Cover the belt drive on one side of a robot's wrist. The wrist goes into machine tools, so coolant can flood it: IP67.

Lengths run from the tilt axis toward the elbow, heights from the cheek's flat face. The cheek is round about the axis at radius 55, runs straight to 187 and narrows to ±43 at 221. It has six M4 threads, 11 deep, at 22, 82 and 178, each 44 above and below the middle. Two 8 mm tool holes at 66, also ±44, must be shut by the cover's gasket. That gasket is foam, squeezed to 1 mm by shims 8 across at the screws.

Two pulleys, 35 across, turn at 0 and 120; their screw heads reach 17.2. Knocks from chips and parts are normal. Keep it light and low. 1,200 a year, one per robot.

A shallow lid that must stay stiff between six screws on a soft gasket wants a cast rim. A356, sand-cast rim up, is light and takes knocks that would dent thin sheet.

The outline follows the cheek. The rim is 7 wide where it meets the foam, and the roof 3.5 thick. The roof stands 22 above the cheek. Along its middle a ridge, 58 wide at its foot, rises 5 more, so the screw heads have about 6 mm of air and the sides stay low. It reaches 12 past the first pulley and 48 past the second, which is farther than the screw heads need, but the extra length adds no height and only about 2 g.

Lugs reach in from the rim to the screws, because the screws lie inside the edge. The middle pair is made longer, so that it also presses the gasket over the two tool holes.

The M4 cap heads sink into 8 mm counterbores, where nothing catches them. Facing the rim and drilling are the only machining.

The model, in FreeCAD:

```python
"""Far cover.

The tilt axis lies at x = -734, and +x points to the elbow. The cheek's flat face is at y = 76, and the cover rises from it toward +y.
"""

import FreeCAD as App
import Part
from FreeCAD import Vector
from math import radians, sin, sqrt, tan

Y = Vector(0, 1, 0)


def grid(us, vs):
    return [(u, v) for u in us for v in vs]


def both(size):
    return -size, size


FOREARM = 734
CLEAR = {2: 2.4, 3: 3.4, 4: 4.5, 5: 5.5, 6: 6.6, 8: 9, 10: 11}
FOAM_GAP = 1
FORK_H = 55
FORK_SIDE = 76
FORK_KNEE = -547
FORK_HEEL = -513
FORK_HEEL_H = 43
COVER_FROM, COVER_RIM, COVER_BOSS = FORK_SIDE + FOAM_GAP, 7, 12
COVER_OUTSIDE = [(0, COVER_FROM), (0.8, 84), (4, 90.5), (10, 95.5), (18, 98)]  # inset, y
COVER_INSIDE = [(COVER_RIM, COVER_FROM), (7.6, 83), (9.8, 88), (14, 92), (20, 94.5)]
RIDGE_X, RIDGE_R, RIDGE_H = -578, 30, 5
SHORT_SCREWS = grid([-668], both(44))
FAR_SCREWS = grid((-556, -652, -712), both(44))
SINK_D, SINK_MOUTH, SINK_FLOOR = 8, 98, 87


def line(a, b):
    return Part.LineSegment(a, b).toShape()


def arc(a, b, c):
    return Part.Arc(a, b, c).toShape()


def cheek_outline(inset, y):
    """The outline that cheeks, gaskets and covers share."""
    r, rear = FORK_H - inset, FORK_HEEL - inset
    slope = (FORK_H - FORK_HEEL_H) / (FORK_HEEL - FORK_KNEE)
    knee = FORK_KNEE - inset * (sqrt(1 + slope ** 2) - 1) / slope
    heel = r - (rear - knee) * slope
    radius = 8
    points = [Vector(x, y, z) for x, z in (
        (-FOREARM, r), (knee, r), (rear, heel), (rear, -heel), (knee, -r), (-FOREARM, -r))]
    edges = []
    last = points[0]
    for before, corner, after in zip(points, points[1:], points[2:]):
        u = (before - corner).normalize()
        v = (after - corner).normalize()
        half = u.getAngle(v) / 2
        start = corner + u * (radius / tan(half))
        end = corner + v * (radius / tan(half))
        middle = corner + (u + v).normalize() * (radius / sin(half) - radius)
        edges += [line(last, start), arc(start, middle, end)]
        last = end
    edges.append(line(last, points[-1]))
    edges.append(arc(points[-1], Vector(-FOREARM - r, y, 0), points[0]))
    return Part.Wire(edges)


def shell(sections):
    """A smooth solid through the outlines."""
    return Part.makeLoft([cheek_outline(inset, y) for inset, y in sections], True, False, False, 8)


def slot(x0, x1, r, y):
    """A slot along x; x0 and x1 are the centres of its ends."""
    return Part.Wire([
        line(Vector(x0, y, -r), Vector(x1, y, -r)),
        arc(Vector(x1, y, -r), Vector(x1 + r, y, 0), Vector(x1, y, r)),
        line(Vector(x1, y, r), Vector(x0, y, r)),
        arc(Vector(x0, y, r), Vector(x0 - r, y, 0), Vector(x0, y, -r)),
    ])


def ridge(r, start, end, taper=40):
    x0, x1 = -FOREARM - RIDGE_R + RIDGE_R, RIDGE_X
    top_r = r - (end - start) * tan(radians(taper))
    return Part.makeLoft([slot(x0, x1, r, start), slot(x0, x1, top_r, end)], True, True)


def lug_outline(x0, x1, z, r, y):
    """A lug with its inner corners rounded about (x0, z) and (x1, z); its outer end lies beyond the rim."""
    side = 1 if z > 0 else -1
    outer = z + side * 16
    tip = z - side * r
    a, b = Vector(x0 - r, y, z), Vector(x1 + r, y, z)
    if x0 == x1:
        end = [arc(a, Vector(x0, y, tip), b)]
    else:
        k = r * sqrt(0.5)
        c, d = Vector(x0, y, tip), Vector(x1, y, tip)
        end = [
            arc(a, Vector(x0 - k, y, z - side * k), c),
            line(c, d),
            arc(d, Vector(x1 + k, y, z - side * k), b),
        ]
    p, q = Vector(x0 - r, y, outer), Vector(x1 + r, y, outer)
    return Part.Wire([line(p, a)] + end + [line(b, q), line(q, p)])


def cover_lugs(start, end, grow=0, taper=2):
    """Lugs that reach in from the rim to each screw; the middle pair also covers the tool holes."""
    r = (COVER_BOSS + grow) / 2
    end_r = r - abs(end - start) * tan(radians(taper))
    spans = [(x, x, z) for x, z in FAR_SCREWS[:2] + FAR_SCREWS[4:]]
    spans += [(u - 2, x, z) for (x, z), (u, _) in zip(FAR_SCREWS[2:4], SHORT_SCREWS)]
    return [
        Part.makeLoft([lug_outline(x0, x1, z, r, start), lug_outline(x0, x1, z, end_r, end)], True, True)
        for x0, x1, z in spans
    ]


def cover_outside():
    top = COVER_OUTSIDE[-1][1]
    return shell(COVER_OUTSIDE).fuse(ridge(RIDGE_R, top - 1, top + RIDGE_H)).removeSplitter()


def cover_room():
    top = COVER_INSIDE[-1][1]
    room = shell(COVER_INSIDE).fuse(ridge(RIDGE_R - 2, top - 1, top + RIDGE_H)).removeSplitter()
    for lug in cover_lugs(top + 1, COVER_FROM - 1, 1.5):
        room = room.cut(lug)
    return room.removeSplitter()


cover = cover_outside().cut(cover_room())
for x, z in FAR_SCREWS:
    cover = cover.cut(Part.makeCylinder(SINK_D / 2, SINK_MOUTH - SINK_FLOOR, Vector(x, SINK_FLOOR, z), Y))
    cover = cover.cut(Part.makeCylinder(CLEAR[4] / 2, SINK_FLOOR - COVER_FROM, Vector(x, COVER_FROM, z), Y))

result = cover.removeSplitter()
Part.show(result)
```
